Tape cartridges lie flat in a pull-out magazine, and we need the upright partitions between its columns. Depth is from the cartridges' front faces, height from the case's underside. Cartridges are 105.4 mm wide, 102 deep, 21.5 thick and 200 g, in columns 110 mm apart, with undersides at heights 14.2, 37.7, 61.2, 84.7 and 108.2.

Each has a side notch 2.5 mm deep and 3.7 mm wide, centred at depth 81.5, from 5 to 17 mm above its underside; use it to hold the cartridge in while the magazine is carried. A robot pulls with 10 N and needs the first 12 mm of depth free. The magazine's back wall has its inner face at depth 102.2, is 2.8 mm thick and has windows 3.2 mm wide, from height 24.95 to 27.8 and from 116.2 to 119.05. Its floor, whose top rises from 4.9 mm at the front edge to 5.8 mm at the back wall, has a 3.4 mm notch at depth 12.5 to 20.7, open at the front. The case's cover is at 131.7. 30,000 a year.

At 30,000 a year a single moulding should do everything: part the columns, carry the tapes, hold them in and fix itself. It is flame-rated polycarbonate, 3 mm thick, parted in its middle plane so that the ledges on both sides lie along the pull.

Each ledge stands out 4.5 mm and is 1.3 mm thick. In a 23.5 mm pitch that leaves 0.7 mm above a tape, and 0.4 mm in the top row. Small ribs cut the sideways play to 0.7 mm. The nose starts at depth 14.5, clear of the robot, and the ledges have lead-ins.

A finger 1.5 mm thick, 11 mm high and 24 mm long is cut free in every row. Its bump, 20 mm from the root, enters the notch by 1.2 mm. Bending it that far takes about 3 N and 0.7 % strain. A pulled tape first moves aside by its 0.35 mm of play, which leaves 2.3 N. On the bump's 46° flank, with a friction of 0.4, the pull is 2.5 times the force that presses the finger aside. But it runs toward the finger's root, about 2 mm off the finger's middle, and so bends the finger back toward the tape, which undoes 1.5 × 2.5 × 2 / 20 = 38 % of that force. The tape must therefore press with 2.3 / 0.62 = 3.7 N, which asks for a pull of 9.3 N, and friction under the tape and on its other side adds 2.3 N. That makes 11.6 N, so the robot's 10 N does not pull a tape past the finger as drawn. The finger must be thinned to 1.2 mm, on the side away from the bump. That halves its stiffness and brings the pull to about 6 N, which still holds a tape's weight of 2 N when the magazine is tipped.

Two barbed arms snap through the back wall's windows, and a foot slides into the floor's notch from the front.

The model, in CadQuery:

```python
"""Divider. x is the depth plus 104.5 mm, z is the height, and y = 0 is the middle plane."""

from math import radians, tan
import cadquery as cq

TUB_T = 2
COVER_T = 0.8
HEIGHT = 132.5
CEILING = HEIGHT - COVER_T
CART_L = 102
AISLE = 104.5
MOUTH = 117
SHELL_WALL = 2.8
DIVIDER_T = 3
LEDGE = 1.3
SHELL_IN = AISLE + CART_L + 0.2
SHELL_OUT = SHELL_IN + SHELL_WALL
ROW_PITCH = 23.5
ROWS = [14.2 + k * ROW_PITCH for k in range(5)]
SNAPS, DETENT_X, DETENT_ROOT = [(25, -1), (119, 1)], 186, 166


def shell_floor(x):
    """Top of the shell's floor, which rises with the draft."""
    return TUB_T + 0.1 + SHELL_WALL + (x - MOUTH) * tan(radians(0.55))


half, nose, top = DIVIDER_T / 2, MOUTH + 2, CEILING - 0.3

divider = (
    cq.Workplane("XZ")
    .polyline([
        (nose, TUB_T + 0.6), (nose + 6, TUB_T + 0.6), (nose + 6, shell_floor(nose + 6)),
        (SHELL_IN, shell_floor(SHELL_IN)), (SHELL_IN, top), (nose, top),
    ])
    .close()
    .extrude(half, both=True)
)
for z, way in SNAPS:
    window = cq.Workplane("XZ").moveTo(SHELL_IN - 5.5, z - way * 0.9).rect(11, 4.8).extrude(half, both=True)
    snap = (
        cq.Workplane("XZ")
        .polyline([(x, z + way * h) for x, h in (
            (SHELL_IN - 11, 0), (SHELL_OUT + 0.2, 0), (SHELL_OUT + 0.2, 0.65), (SHELL_OUT + 0.7, 0.65),
            (SHELL_OUT + 3, -0.7), (SHELL_OUT + 3, -1.8), (SHELL_IN - 11, -1.8),
        )])
        .close()
        .extrude(half, both=True)
    )
    divider = divider.cut(window).union(snap)
divider = divider.edges("|Z").edges("<X").chamfer(0.9)

for z in [*ROWS, top]:
    ledge = (
        cq.Workplane("XZ", origin=(0, -half, 0))
        .polyline([
            (nose + 1, z - 0.35), (nose + 4, z), (SHELL_IN, z), (SHELL_IN, z - LEDGE), (nose + 1, z - LEDGE),
        ])
        .close()
        .extrude(6 - half, taper=0.55)
    )
    divider = divider.union(ledge).union(ledge.mirror("XZ"))

# ribs that centre the cartridge
for z in ROWS:
    rib = (
        cq.Workplane("XZ", origin=(0, -half, 0))
        .moveTo((nose + 4 + SHELL_IN - 12) / 2, z + 2)
        .rect(SHELL_IN - 12 - (nose + 4), 2)
        .extrude(0.45, taper=45)
    )
    divider = divider.union(rib).union(rib.mirror("XZ"))

# a sprung finger in each row
for z in ROWS:
    window = (
        cq.Workplane("XZ")
        .moveTo((DETENT_ROOT + DETENT_X + 5.5) / 2, z + 11)
        .rect(DETENT_X + 5.5 - DETENT_ROOT, 14)
        .extrude(half, both=True)
    )
    finger = (
        cq.Workplane("XY", origin=(0, 0, z + 5.5))
        .polyline([
            (DETENT_ROOT, 0), (DETENT_X + 4, 0), (DETENT_X + 4, half), (DETENT_X + 2.4, half),
            (DETENT_X + 0.5, half + 2), (DETENT_X - 0.5, half + 2), (DETENT_X - 2.4, half), (DETENT_ROOT, half),
        ])
        .close()
        .extrude(11)
    )
    divider = divider.cut(window).union(finger)

result = divider
```
